The injection plunger of a die casting machine hangs on its hydraulic rod through a short spacer, which must come out sideways for service. Two of these parts close round each of the two rod joints.

- Rods: Ø32, meeting end to end. Each has a head 14 mm long at its end, then a neck of Ø20 for 16 mm, with a radius of 0.5 mm in its corners.
- Pushing, 22.6 kN, goes from rod to rod. Pulling, 16.2 kN (2,023 mm² at 80 bar), goes through the coupling.
- Stroke 70 mm at up to 700 mm/s, upright, above a zinc bath at 430 °C.
- Room: 31 mm above the joint to a frame, 32 mm below it to the plunger's housing.
- A proximity switch needs steel about 2 mm before it. It sits 32 mm from the axis, 23 mm above the upper joint.
- The joint must open with hand tools, the rods staying in place.
- 400 pieces a year.

The coupling has to pull 16.2 kN and still come off sideways, so it is a split sleeve that hooks behind both rod heads. I turn it as a ring from C45 and mill it back to its middle plane.

Inside, a recess of Ø32.5 × 28.1 mm takes the two heads with 0.1 mm of play. The lips beside it close round the necks with a bore of Ø20.5. Both edges between bore and recess have a chamfer of 0.5 mm. Sharp ones would foul the radius in the necks' corners: at Ø20.5 it stands 0.07 mm off the head, where only 0.05 mm is free. In pulling, a head then bears on the lips with 16,200 N / 438 mm² = 37 MPa.

Outside it is Ø60, which brings steel to 2 mm from the switch. The length of 58 mm leaves 2 to 3 mm at the ends.

Each piece has two M6 threads on one side and two sunk clearance holes on the other, so two alike pieces fit together.

The screws sit beside the necks, where over 7 mm of wall is left inside their holes; beside the heads it would be about 1.5 mm.

The part in FreeCAD (millimetres):

```python
"""Coupling half."""

import FreeCAD as App
import Part
from FreeCAD import Vector

CLEAR = {4: 4.5, 5: 5.5, 6: 6.6, 8: 9, 10: 11, 12: 13.5, 16: 17.5}  # ISO 273
COUPLING_BOLT = (21, 20)
Y = Vector(0, 1, 0)
Z = Vector(0, 0, 1)


def coupling_ring(angle=360):
    ring = Part.makeCylinder(30, 58, Vector(0, 0, -29), Z, angle)
    bore = Part.makeCylinder(10.25, 60, Vector(0, 0, -30))
    recess = Part.makeCylinder(16.25, 28.1, Vector(0, 0, -14.05))
    ring = ring.cut(bore).cut(recess)
    for way in (-1, 1):  # 0.5 chamfers on the lips clear the radius in the necks' corners
        ring = ring.cut(Part.makeCone(11.25, 9.75, 1.5, Vector(0, 0, 13.55 * way), Vector(0, 0, way)))
    return ring


def make_coupling_half():
    x, z = COUPLING_BOLT
    part = coupling_ring(180)
    for side in (-z, z):
        part = part.cut(Part.makeCylinder(6 / 2, 31, Vector(-x, -1, side), Y))
        part = part.cut(Part.makeCylinder(CLEAR[6] / 2, 31, Vector(x, -1, side), Y))
        part = part.cut(Part.makeCylinder(11 / 2, 20, Vector(x, 10, side), Y))
    return part


result = make_coupling_half()
Part.show(result)
```
